The last gear of a robot's tool axis sits on the hollow flange shaft and sets how much play the torch has.

Distances are from the rear face of the front bearing. The shaft is 70 mm in diameter, with a 5 × 5 × 16 mm key centred at 13 mm and sunk 3 mm. The rear bearing starts at 26 mm. Both bearings are 70 × 90 × 10 mm, with inner rings about 76 mm across, and nothing else spaces them. The pinion has 27 teeth of module 1, 20°, lying from 3.5 to 16.5 mm, at a nominal 67.5 mm from the shaft. It can be moved in or out slightly to set the mesh. The housing is bored 114 mm up to 18 mm, and 90 mm beyond.

Torque is 40 N m, 80 at peak, reversing, in grease. 400 a year.

A 67.5 mm centre distance against 27 teeth gives 108 teeth, a 4:1 stage. The 110 mm tip diameter fits the 114 mm bore.

The wheel is also the bearings' spacer, so its hub is exactly 26 mm long. The end faces are 77 mm across and stand 1 mm proud of the 84 mm hub, which keeps the hub off the bearings' outer rings. The hub also fits the 90 mm bore.

The teeth lie from 4 to 16 mm, inside the pinion's width. At peak the tooth force is 80 / 0.054 = 1,480 N, and root stress about 1,480 / (12 × 1 × 0.43) = 287 MPa. That calls for 16MnCr5, hobbed and case-hardened. The bore is ground afterwards, because runout there would return as play.

Each tooth is thinned by only 0.045 mm. The wheel is lapped with its own pinion, and the two stay a pair.

The part in CadQuery (millimetres):

```python
"""Flange wheel."""

import math
import cadquery as cq

LEAD_IN = 0.5


class Key:
    """A DIN 6885 A key on its shaft: sunk is the depth of the shaft's keyway."""

    def __init__(self, shaft, width, height, length, sunk):
        self.shaft = shaft
        self.width = width
        self.height = height
        self.length = length
        self.sunk = sunk

    @property
    def top(self):
        return self.shaft / 2 - self.sunk + self.height


class Gear:
    def __init__(self, module, teeth, z, backlash=0.08):
        self.module = module
        self.teeth = teeth
        self.z = z
        self.backlash = backlash  # comes off each tooth

    @property
    def pitch_r(self):
        return self.module * self.teeth / 2

    @property
    def tip_r(self):
        return self.pitch_r + self.module


def polar(radius, angle):
    return radius * math.cos(math.radians(angle)), radius * math.sin(math.radians(angle))


FLANGE_WHEEL = Gear(1, 108, (4, 16), 0.045)
FLANGE_KEY = Key(70, 5, 5, 16, 3)
C = LEAD_IN
FLANGE_WHEEL_BLANK = [
    (35, C), (35 + C, 0), (38.5, 0), (38.5, 1), (42, 1), (42, 4), (FLANGE_WHEEL.tip_r, 4),
    (FLANGE_WHEEL.tip_r, 16), (42, 16), (42, 25), (38.5, 25), (38.5, 26), (35 + C, 26), (35, 26 - C),
]


def keyway(key, start, end):
    return (
        cq.Workplane("XY", origin=(0, 0, start))
        .box(key.top + 0.2, key.width, end - start, centered=(False, True, False))
    )


def tooth_gaps(gear):
    """Involute gaps of 20 degrees, with a tooth on +x."""
    base, root = gear.pitch_r * math.cos(math.radians(20)), gear.pitch_r - 1.25 * gear.module
    first, last = max(base, root), gear.tip_r + 0.2
    middle = (first + last) / 2

    def unrolled(radius):
        angle = math.acos(base / radius)
        return math.tan(angle) - angle

    def half_gap(radius):
        at_pitch = (math.pi * gear.module / 2 + gear.backlash) / (2 * gear.pitch_r)
        return math.degrees(at_pitch + unrolled(radius) - unrolled(gear.pitch_r))

    def flank(radius, side):
        return polar(radius, side * half_gap(radius))

    gap = (
        cq.Workplane("XY", origin=(0, 0, gear.z[0]))
        .moveTo(*flank(first, -1))
        .threePointArc(flank(middle, -1), flank(last, -1))
        .lineTo(*flank(last, 1))
        .threePointArc(flank(middle, 1), flank(first, 1))
        .close()
        .extrude(gear.z[1] - gear.z[0])
        .val()
    )
    return (
        cq.Workplane("XY")
        .polarArray(0, 180 / gear.teeth, 360, gear.teeth)
        .eachpoint(lambda loc: gap.moved(loc))
    )


wheel = (
    cq.Workplane("XZ")
    .polyline(FLANGE_WHEEL_BLANK)
    .close()
    .revolve(360, (0, 0), (0, 1))
    .cut(keyway(FLANGE_KEY, -1, 40))
    .cut(tooth_gaps(FLANGE_WHEEL))
)

result = wheel
```
